A control cabinet must keep out dust and splashing water (IP54), and this piece forms the sealing edge above and below its door opening, which is 370 mm wide in a 4 mm steel front. The shut door's inner face is 19.5 mm in front of that steel and carries a foam strip 12 mm wide and 6 mm thick, centred 1.5 mm outside the opening's edge, which should be squeezed by a quarter; upright bars 3 mm thick stand along both sides of the opening and end level with its top and bottom. The yearly need is 240.

Foam squeezed by a quarter is 4.5 mm thick, so the edge must stand 19.5 - 4.5 = 15 mm out from the front. That is a 15 x 3 mm flat bar on edge, sawn to length from S235 and welded on.

A 3 mm edge sinks into the foam with little force and still leaves 4.5 mm of foam on either side if the door hangs slightly off. The bar stands just outside the opening, so its middle meets the middle of the strip.

At 376 mm long it covers the ends of both upright bars and closes the corners. Standing proud of the front, the upper bar also keeps water that runs down the cabinet from entering the opening.

The part in CadQuery (millimetres):

```python
"""Coaming crossbar."""

import cadquery as cq

SHEET_T = 1.5
DOOR_W = 410
DOOR_DEPTH = 17
DOOR_GAP = 4
DOOR_LAP = 20
DOOR_FOAM_GAP = 4.5
DOOR_FACE = DOOR_GAP + DOOR_DEPTH
OPENING_W = DOOR_W - 2 * DOOR_LAP
COAMING_T, COAMING_H = 3, DOOR_FACE - SHEET_T - DOOR_FOAM_GAP  # flat bar on edge round the opening: it sheds water and takes the door's seal
COAMING_W = OPENING_W + 2 * COAMING_T

length = COAMING_W

result = cq.Workplane("XY").box(length, COAMING_T, COAMING_H, centered=(True, True, False))
```
